Under the lower tray of a serving robot we need a support that the tray can be lifted off for washing. The datum is the tray's middle.

Side brackets offer level flanges from 190 mm out to their walls at 226 mm. They have M3 threads 202 mm out, at 85 ahead, 8 behind and 100 behind. The tray has a flat underside and two runners, 5 mm thick, 130 mm to either side. Their ends, 71.5 ahead and 101.5 behind, locate it, and a toe on each hooks 9 mm further back underneath, its top 6.5 mm below the tray's underside.

Three sensors hang below, 82 mm ahead, at the middle and 90 mm to either side. Each is 24 mm deep and has two M3 screws 56 mm apart.

The tray holds 5 kg. A guest's hand on its front edge, 182 mm ahead, adds 100 N. Spills and wet cloths are normal. 200 a year.

Everything the frame meets is flat, so it is one flat ring: 5052-H32, 5 mm thick, laser-cut, tapped, countersunk and anodised against spills. It measures 424 × 230 mm and slides in between the brackets from the front. Countersunk screws keep its top clear for the tray.

The sides and back are 20 mm wide, the front bar 50 mm. The hand tips the tray about the front edge, 115 mm ahead, which puts about 155 N on that bar. Taken at mid-span, the worst case, it gives 155 × 404 / 4 = 15.7 N m, or 75 MPa in a 50 mm bar. A 20 mm bar would reach about 190 MPa, close to yield. The wide bar also covers the sensors and carries their threads.

Four notches, 7 mm wide and 7 mm deep, take the runners' ends. They leave 1 mm at each side and 0.5 mm at each end, so the tray drops in easily and stays put.

CAD program (build123d, mm):

```python
"""Lower tray frame."""

from build123d import *

SIDES = (1, -1)  # the robot's left, then its right
CLEAR = {3: 3.4, 4: 4.5, 5: 5.5, 6: 6.6, 8: 9}  # clearance holes, ISO 273
TRAYS = ((-228, 918), (-265, 718))  # y of the middle, height of the rim
FRAME_W, FRAME_D, FRAME_BAR, FRAME_FRONT, FRAME_T = 424, 230, 20, 50, 5  # the flat frame under each tray; its front bar bears a hand that leans on the rim
RUNNER_X = 130
NOTCH = (7, 7)
RUNNER_ENDS = (FRAME_FRONT - FRAME_D / 2 - NOTCH[1], FRAME_D / 2 - FRAME_BAR + NOTCH[1])
FRAME_SCREWS = ((-32, 34, 100), (-85, 8, 100))  # y from the middle of the upper and the lower frame
SONAR_SCREWS = 56
SONAR_AHEAD = 82
SONAR_X = 90  # the two ultrasonic sensors, to either side of the middle; at 0.4 m their beams cover 640 of width
LEAD_IN = 1


def bores(places, diameter):
    """A sketch of equal holes."""
    with BuildSketch() as holes:
        with Locations(places):
            Circle(diameter / 2)
    return holes.sketch


def plate(outline, thick, *holes):
    """A flat piece on z = 0 with its holes, each (places, diameter)."""
    with BuildPart() as piece:
        with BuildSketch():
            add(outline)
            for places, diameter in holes:
                add(bores(places, diameter), mode=Mode.SUBTRACT)
        extrude(amount=thick)
    return piece.part


def frame_places(level):
    return [(s * (FRAME_W - FRAME_BAR) / 2, TRAYS[level][0] + y) for s in SIDES for y in FRAME_SCREWS[level]]


def sensor_places(level):
    """Under a frame, from its middle: two ultrasonic sensors, and under the lower one the floor sensor."""
    return [Pos(x, -SONAR_AHEAD) * Rot(180, 0, 0) for x in [SONAR_X, -SONAR_X] + [0] * level]


def sensor_screws(places):
    return [tuple((place * Pos(s * SONAR_SCREWS / 2, 0)).position)[:2] for place in places for s in SIDES]


level = 1

with BuildSketch() as outline:
    RectangleRounded(FRAME_W, FRAME_D, 12)
    with Locations((0, (FRAME_FRONT - FRAME_BAR) / 2)):
        RectangleRounded(FRAME_W - 2 * FRAME_BAR, FRAME_D - FRAME_BAR - FRAME_FRONT, 12, mode=Mode.SUBTRACT)
        with GridLocations(2 * RUNNER_X, 0, 2, 1):
            RectangleRounded(NOTCH[0], RUNNER_ENDS[1] - RUNNER_ENDS[0], LEAD_IN, mode=Mode.SUBTRACT)
with BuildPart() as frame:
    add(plate(outline.sketch, FRAME_T, (sensor_screws(sensor_places(level)), 3)))
    with Locations([(x, y - TRAYS[level][0], FRAME_T) for x, y in frame_places(level)]):
        CounterSinkHole(CLEAR[3] / 2, 6.8 / 2, FRAME_T, 90)

result = frame.part
```
